A spring can swings between two ears on a robot's turret. It hangs on two of these pivots, one in each ear, put in from outside once the can is in place.

Depths are from the ear's outer face, inward.
- Ear: 40 mm thick, bore 60 mm, outer face machined to 118 mm diameter, with room for fixings.
- Can's bronze bush: bore for a 50 mm journal, from 41 to 71 mm deep.
- The can needs 0.3 mm of end play at each pivot.
- The springs pull up to 34 kN, shared equally by the two.
- Slow, small swings; dust and weld spatter outside; regreasing without dismantling.
- 200 a year.

Each pivot carries 17 kN. On a 50 × 30 mm journal, less 7.7 mm of its length for the two grooves, that is 15 MPa, comfortable for greased bronze. Bending at the journal's root is 17,000 × 15.3 mm over a 46.8 mm section, about 26 MPa.

The part is a stepped round, so it is turned. A 59.97 mm body fills the ear's bore. It ends 40.7 mm deep, and its shoulder leaves the 0.3 mm of end play. A 108 × 10 mm head takes four countersunk M8 screws on an 84 mm circle.

Grease enters by an M6 nipple seat in the head, runs down the axis and leaves through a 4 mm cross hole into a groove round the journal. An O-ring groove at the outer end of the journal keeps dirt out.

42CrMo4 allows the journal to be induction-hardened, then ground, so that the replaceable bush wears first.

The part in FreeCAD (millimetres):

```python
"""Trunnion. z = 0 is the ear's outer face and z points outward, so depths in the ear are negative."""

import FreeCAD as App
import Part
from FreeCAD import Vector
import math

STOCK = 3
SLIP = 0.06
EDGE = 0.5
TAP_DRILL = {3: 2.5, 4: 3.3, 5: 4.2, 6: 5, 8: 6.8, 10: 8.5, 12: 10.2, 16: 14, 20: 17.5}
CLEARANCE = {3: 3.4, 4: 4.5, 5: 5.5, 6: 6.6, 8: 9, 10: 11, 12: 13.5, 16: 17.5, 20: 22, 24: 25}


def polar(r, angle):
    return r * math.cos(math.radians(angle)), r * math.sin(math.radians(angle))


def circle_of(count, d, start=0):
    return [polar(d / 2, start + 360 * k / count) for k in range(count)]


def turned(corners):
    """Revolves corners (diameter, z) about z."""
    points = [Vector(d / 2, 0, z) for d, z in corners]
    face = Part.Face(Part.makePolygon(points + points[:1]))
    return face.revolve(Vector(0, 0, 0), Vector(0, 0, 1), 360)


def countersunk(size, depth):
    d, cone = CLEARANCE[size], 2.24 * size + 0.2
    return turned([(0, STOCK), (cone, STOCK), (cone, 0), (d, (d - cone) / 2), (d, -depth - 1), (0, -depth - 1)])


def grease_way(length, journal):
    """An M6 seat for a nipple, a hole along the pin, and one across its journal."""
    d, core, tap, depth = 6, TAP_DRILL[6], 8, length + 3
    along = turned([(0, STOCK), (d, STOCK), (d, -tap), (core, -tap), (core, -depth), (0, -depth - 0.3 * core)])
    across = Part.makeCylinder(4 / 2, journal / 2 + STOCK, Vector(0, 0, -length), Vector(0, 1, 0))
    return [along, across]


def groove(seat, d, z0, z1):
    """Cut from the diameter seat to d."""
    return turned([(d, z0), (seat + 1, z0), (seat + 1, z1), (d, z1)])


EAR_T = 40
TRUNNION_D, TRUNNION_HEAD, TRUNNION_SCREWS = 60, 108, circle_of(4, 84, 45)
JOURNAL_D = 50
TRUNNION_T, TRUNNION_BUSH_L = 10, 30
CAN_END_PLAY = 0.6  # of the can's bushes between the two trunnions' shoulders
JOURNAL_TOP = -EAR_T - 1
JOURNAL_FEED = JOURNAL_TOP - 14


def make_trunnion():
    journal, body = JOURNAL_D - SLIP / 2, TRUNNION_D - SLIP / 2
    end, shoulder = JOURNAL_TOP - TRUNNION_BUSH_L, JOURNAL_TOP + CAN_END_PLAY / 2

    # the half section, with its square outside edges chamfered
    trunnion = turned([
        (0, end),
        (journal - 2 * EDGE, end), (journal, end + EDGE),
        (journal, shoulder),
        (body - 2 * EDGE, shoulder), (body, shoulder + EDGE),
        (body, 0),
        (TRUNNION_HEAD - 2 * EDGE, 0), (TRUNNION_HEAD, EDGE),
        (TRUNNION_HEAD, TRUNNION_T - EDGE), (TRUNNION_HEAD - 2 * EDGE, TRUNNION_T),
        (0, TRUNNION_T),
    ])

    # the grease groove, and that of the O-ring
    trunnion = trunnion.cut(groove(JOURNAL_D, JOURNAL_D - 2, JOURNAL_FEED - 2.5, JOURNAL_FEED + 2.5))
    trunnion = trunnion.cut(groove(JOURNAL_D, 46.8, JOURNAL_TOP - 4.2, JOURNAL_TOP - 1.5))

    screw_hole = countersunk(8, TRUNNION_T)
    for x, y in TRUNNION_SCREWS:
        trunnion = trunnion.cut(screw_hole.translated(Vector(x, y, TRUNNION_T)))

    for hole in grease_way(TRUNNION_T - JOURNAL_FEED, JOURNAL_D):
        trunnion = trunnion.cut(hole.translated(Vector(0, 0, TRUNNION_T)))
    return trunnion


result = make_trunnion()
Part.show(result)
```
